Two people lift a 60 kg underwater vehicle over a boat's rail, wet and with gloves on, each by one grip that takes 300 N. The grip stands on a 2.5 mm aluminium sleeve of 139.5 mm outside radius and runs along the sleeve's axis, centred 172 mm behind its front edge and 29° from the top; the vehicle needs a pair, so 240 are made a year.

A hand needs something thick enough not to cut into it and room behind it. An 18 mm round bar gives the first. With its centreline 36 mm above the sleeve it leaves 27 mm for the fingers, enough for a thin glove but not for a thick one, and 94 mm between the legs for the palm.

The bar is solid 6061. It is bent soft round 28 mm radii and then aged to T6, because hard 6061 may crack in a bend this tight. Seen as a beam on two supports it carries 300 x 112 / 4 = 8,400 N mm. Divided by 573 mm³ that is 15 MPa, so the grip decides the diameter, not strength.

The feet are upset to 24 mm across and 3 mm high. They give the weld a longer seam on the thin sheet. On the sleeve's curve a foot's edge stands off by only 0.5 mm, which the weld fills.

The part in OpenSCAD (millimetres):

```openscad
// Handle. The origin lies on the sleeve's surface, midway between the feet; x runs aft along the sleeve and z straight out from it.

$fn = 96;

HANDLE_D = 18;
HANDLE_SPAN = 112;
HANDLE_RISE = 36;
HANDLE_BEND = 28;
HANDLE_FOOT_D = 24;
HANDLE_FOOT_H = 3;
SIDES = [-1, 1];  // front leg, rear leg

BEND_STEPS = 48;

// round bar along the legs, bends and grip
module bar() {
    cx = HANDLE_SPAN / 2 - HANDLE_BEND;
    cz = HANDLE_RISE - HANDLE_BEND;

    // each station: bend centre x, z and the angle around it
    stations = [
        [-cx, 0, 180],
        for (i = [0 : BEND_STEPS]) [-cx, cz, 180 - 90 * i / BEND_STEPS],
        for (i = [0 : BEND_STEPS]) [cx, cz, 90 - 90 * i / BEND_STEPS],
        [cx, 0, 0]
    ];
    n = $fn;
    last = len(stations) - 1;

    points = [
        for (s = stations, j = [0 : n - 1])
            let (t = 360 * j / n, r = HANDLE_BEND + HANDLE_D / 2 * cos(t))
            [s[0] + r * cos(s[2]), HANDLE_D / 2 * sin(t), s[1] + r * sin(s[2])]
    ];
    faces = [
        [for (j = [n - 1 : -1 : 0]) j],
        for (i = [0 : last - 1], j = [0 : n - 1])
            let (k = (j + 1) % n)
            [i * n + j, i * n + k, (i + 1) * n + k, (i + 1) * n + j],
        [for (j = [0 : n - 1]) last * n + j]
    ];
    polyhedron(points = points, faces = faces, convexity = 4);
}

union() {
    bar();
    for (k = SIDES)  // upset feet
        translate([k * HANDLE_SPAN / 2, 0, 0])
            cylinder(d = HANDLE_FOOT_D, h = HANDLE_FOOT_H);
}
```
